Equipment deck inside the pod of a small survey aircraft.

- Datum: x from the centreline, y aft of the wing's leading edge. The deck's underside is at z = 248.
- It fits between a bulkhead face at y = −344 and a firewall face at y = 294. Frames along the way leave 66.5 mm each side of the centreline.
- Two keels, 3 mm thick, occupy x = 46.5 to 49.5 on each side. Their tabs, 20 mm long and 3 mm high, stand up at y = −265, −160, 15, 140 and 275.
- Flight pack: 76 mm wide, 185 mm long, 2.3 kg, centred at y = −243.5, held down by two straps of 20 × 1.2 mm.
- Circuit board on four M3 spacers at x = 10 ± 31, y = 105 ± 18.
- Leads run along both edges and need tying down.
- Worst load: the pack in a 3.8 g pull-up, 86 N.
- Dry inside; mass matters. 150 a year.

A flat plate with many openings suits laser-cut birch plywood; 3 mm matches the height of the keels' tabs. It is 132 mm wide and 638 mm long, and fills the length between bulkhead and firewall.

Ten slots, 20.1 × 3.1 mm, drop over the tabs. They locate the deck and give glue a grip on both keels, which carry the pack's 86 N.

The strap slots are 25 × 3 mm, at x = ±38.6, right beside the pack, so the straps pull straight down. They lie at y = −290 and −185, which is 46 and 34 mm in from the pack's ends. Three openings, 48 mm wide, save mass under the pack and leave about 13 mm of wood beside the strap slots. Two more lie further aft.

Short slots at x = ±53 let cable ties close round an 11.5 mm strip at each edge, which keeps the leads off the middle. Four 3.4 mm holes take the screws of the board's spacers.

CAD program (CadQuery, mm):

```python
"""Floor. Its underside is drawn at z = 0, which is z = 248 in the pod; x and y are the pod's."""

import cadquery as cq

PLY, THICK_PLY = 3, 6  # birch plywood
PLAY = 0.1  # in a glued slot or hole
M3_CLEAR = 3.4
COWL_Y = 300
BULKHEAD_Y = -350
FIREWALL_Y = COWL_Y - THICK_PLY
KEEL_X = 46.5
FLOOR_HALF = 66
FLOOR_TABS = (-265, -160, 15, 140, 275)
TAB = 20
TIE_YS = (-205, -120, -10)
TIE_X = 54.5
BATTERY = (76, 185, 82)
STRAP_YS, BATTERY_STRAP = (-290, -185), (1.2, 20)
BOARD_AT = (10, 105)
BOARD_HOLES = [(x * 31, y * 18) for x in (-1, 1) for y in (-1, 1)]


def patch(x0, x1, y0, y1, radius=0):
    """A rectangular block by its edges, as thick as the floor."""
    block = cq.Workplane("XY", origin=(x0, y0, 0)).box(x1 - x0, y1 - y0, PLY, centered=False)
    return block.edges("|Z").fillet(radius) if radius else block


STRAP_X = (BATTERY[0] + BATTERY_STRAP[0]) / 2
BOARD_SCREWS = [(BOARD_AT[0] + x, BOARD_AT[1] + y) for x, y in BOARD_HOLES]
SIDES = (-1, 1)

floor = patch(-FLOOR_HALF, FLOOR_HALF, BULKHEAD_Y + THICK_PLY, FIREWALL_Y)

openings = (
    cq.Workplane("XY")
    .pushPoints([(side * (KEEL_X + PLY / 2), y) for side in SIDES for y in FLOOR_TABS])
    .rect(PLY + PLAY, TAB + PLAY)
    .pushPoints([(side * STRAP_X, y) for side in SIDES for y in STRAP_YS])
    .slot2D(BATTERY_STRAP[1] + 5, 3, 90)
    .pushPoints([(side * (TIE_X - 1.5), y) for side in SIDES for y in TIE_YS])
    .slot2D(8, 3, 90)
    .pushPoints(BOARD_SCREWS)
    .circle(M3_CLEAR / 2)
    .extrude(PLY)
)
floor = floor.cut(openings)

for start, end in ((-322, -262), (-250, -226), (-214, -154)):  # lightened under the battery
    floor = floor.cut(patch(-24, 24, start, end, 8))
floor = floor.cut(patch(-34, 34, 256, 286, 8))
floor = floor.cut(patch(-12, 32, 90, 120, 8))  # under the servo board

result = floor
```
